The screw that drives a dispensing pump's piston must not turn with the motor's nut; this part holds it, slides with it and sets both ends of its travel. With the lower stop face as datum, the upper one lies 41.5 mm above, and the travel must be 33.5 mm; two 5 mm steel guide rods stand 11 mm either side of the axis, and the 6 mm screw has a 2 mm cross hole, front to back, 4 mm up. A light barrier 6 mm to one side has its beam at 6.3 mm, in a slot 2 mm wide from 4.8 to 8.5 mm behind the axis, and must be cut 0.8 mm before the lower stop. The torque is 38 N·mm, the thrust against a stop 84 N, and each degree of twist costs 0.9 µL of a 10 µL dose step; 3,000 a year.

Travel, twist and the home signal all depend on this one piece. It is moulded in acetal, which slides on steel rods without grease, and the pin's hole is drilled afterwards.

Its height is 8 mm, since 41.5 − 8 = 33.5 mm of travel. The rods run in 5.3 mm holes over that full height. The play of 0.15 mm a side at 11 mm allows 0.8° of twist each way, or about 1.4 µL in all at a reversal.

A 7.5 × 2.5 mm web joins the three bosses at the top. Against a stop, each rod boss takes 42 N about 6 mm from the centre boss: 42 × 6 / 7.8 mm³ = 32 MPa, about half of what acetal bears.

The flag is 1 mm thick, which leaves 0.5 mm each side in the slot. Its lower edge is 5.5 mm up, so it meets the beam 0.8 mm before the stop. The cross hole is 1.95 mm, to grip a 2 mm spring pin.

CAD program (OpenSCAD, mm):

```openscad
// Crosshead.

$fn = 96;

DRAFT = 0.6;
SCREW_D = 6;
PIN_SEAT_D = 1.95;
ROD_X = 11;
ROD_D = 5;
CROSS_H = 8;
CROSS_WEB = 2.5;
FLAG_X = 6;
eps = 0.01;

// A boss or core pin: d at z = 0, and wider toward z = length.
module pin(d, length, draft = DRAFT) {
    cylinder(h = length, r1 = d / 2, r2 = d / 2 + length * tan(draft));
}

// A bore up through the whole crosshead.
module hole(r) {
    translate([0, 0, -eps])
        cylinder(h = CROSS_H + 2 * eps, r = r);
}

module crosshead_moulding() {
    difference() {
        union() {
            pin(10, CROSS_H);
            translate([0, 0, CROSS_H - CROSS_WEB / 2]) {
                cube([2 * ROD_X, 7.5, CROSS_WEB], center = true);
                translate([FLAG_X, 4, 0])
                    cube([1, 7, CROSS_WEB], center = true);
            }
            for (x = [-ROD_X, ROD_X])
                translate([x, 0, 0])
                    pin(8.2, CROSS_H);
        }
        for (x = [-ROD_X, ROD_X])
            translate([x, 0, 0])
                hole(ROD_D / 2 + 0.15);
        hole(SCREW_D / 2 + 0.1);
    }
}

difference() {
    crosshead_moulding();
    translate([0, 0, CROSS_H / 2])
        rotate([-90, 0, 0])
            cylinder(h = 12, r = PIN_SEAT_D / 2, center = true);
}
```
